- Raises one corner of a lifting frame: it swings with a shaft and pushes a link up.
- Datum: the shaft's axis, and the shoulder where its 36 mm body steps down to the lever's seat.
- Shaft seat: 30 mm, press fit, 20 long. A parallel key 8 x 7 x 18, on the side away from the link, sets the angle.
- Link pin: 20 mm, press fit, parallel to the shaft at 70 mm. The link runs on the side of the shaft's body.
- Swing: 25° above and below level.
- Load at the pin: 4.1 kN at level, 5.2 kN at the top of the swing; 2.5 kN in reverse. The joint to the shaft must have no play.
- Dry, indoors. 2,000 a year.

Torque decides this part: 5.2 kN x 70 mm x cos 25° = 330 N m. The key alone would see 22 kN on about 33 mm² of flank, near 670 MPa, so it can only set the angle. The torque goes through a fillet weld of 4 mm throat, with 5.7 mm legs, round the shaft's 36 mm body, at 41 MPa. That asks for a weldable steel, S355.

The lever is laser cut from plate and faced to 20 mm, the length of the seat. It tapers from a hub of 26 radius to an eye of 18, as the bending does. The weakest section runs through the 30 mm bore and carries 45 MPa.

The keyway is broached opposite the eye, away from that section. Bore and eye are finished for press fits, each with a lead-in on the side where its mate enters.

The model, in build123d:

```python
"""Lever. The shaft's axis is z, its shoulder bears on the face at z = 20, and the link pin lies toward -x."""

import math
from build123d import *

LEVER_L = 70
LEVER_T = 20
HUB_R = 26
EYE_R = 18
SHAFT_SEAT_D = 30
SHAFT_KEY = (8, 7, 18)
PIN_D = 20
LEAD_IN = 0.5
Z = Vector(0, 0, 1)
DOWN = (Align.CENTER, Align.CENTER, Align.MAX)


def sin(a):
    return math.sin(math.radians(a))


def cos(a):
    return math.cos(math.radians(a))


def polar(r, angle):
    return r * cos(angle), r * sin(angle)


def circle_of(r, count, start=0):
    return [polar(r, start + 360 * k / count) for k in range(count)]


def at(point, out=Z):
    """A place whose z axis points along out."""
    return Plane(origin=point, z_dir=out).location


def bores(points, d, depth, out=Z):
    """Plain holes in the piece that is being built, from each point inward."""
    with Locations(*[at(p, out) for p in points]):
        Cylinder(d / 2, depth, align=DOWN, mode=Mode.SUBTRACT)


def seats(points, d, depth, out=Z):
    """Reamed or bored holes with a lead-in."""
    bores(points, d, depth, out)
    with Locations(*[at(p, out) for p in points]):
        Cone(d / 2, d / 2 + LEAD_IN, LEAD_IN, align=DOWN, mode=Mode.SUBTRACT)


def slab(x0, x1, y0, y1, z0, z1, mode=Mode.ADD):
    with Locations(((x0 + x1) / 2, (y0 + y1) / 2, (z0 + z1) / 2)):
        Box(abs(x1 - x0), abs(y1 - y0), abs(z1 - z0), mode=mode)


def taper_bar(a, ra, b, rb):
    """Two circles and their tangents, in the sketch that is being built."""
    way = math.degrees(math.atan2(b[1] - a[1], b[0] - a[0]))
    spread = math.degrees(math.acos((ra - rb) / math.dist(a, b)))
    corners = [(c[0] + r * cos(way + s * spread), c[1] + r * sin(way + s * spread)) for c, r, s in ((a, ra, -1), (b, rb, -1), (b, rb, 1), (a, ra, 1))]
    Polygon(*corners, align=None)
    for centre, r in ((a, ra), (b, rb)):
        with Locations(centre):
            Circle(r)


def inside_corners(sketch):
    """The corners of an outline that point into the metal."""
    face = sketch.face()
    ring = lambda v: sum(face.is_inside((v.X + x, v.Y + y, 0)) for x, y in circle_of(0.2, 36, 1))
    return [v for v in face.outer_wire().vertices() if ring(v) > 19]


def keyway(bore, key):
    """The depth of a DIN 6885 hub keyway, from the axis."""
    return bore / 2 + {5: 2.3, 6: 2.8, 8: 3.3}[key[0]]


LEVER_EYE = (-LEVER_L, 0)


def lever_blank(eyes, stock=0):
    with BuildPart() as blank:
        with BuildSketch(Plane.XY.offset(-stock)) as outline:
            for eye in eyes:
                taper_bar((0, 0), HUB_R, eye, EYE_R)
            if len(eyes) > 1:
                fillet(inside_corners(outline.sketch_local), 20)
        extrude(amount=LEVER_T + 2 * stock)
    return blank.part


def keyed_bore(bore, thickness):
    seats([(0, 0, thickness)], bore, thickness)
    slab(0, keyway(bore, SHAFT_KEY), -SHAFT_KEY[0] / 2, SHAFT_KEY[0] / 2, 0, thickness, Mode.SUBTRACT)


with BuildPart() as lever:
    add(lever_blank([LEVER_EYE]))
    keyed_bore(SHAFT_SEAT_D, LEVER_T)
    seats([(*LEVER_EYE, 0)], PIN_D, LEVER_T, -Z)

result = lever.part
```
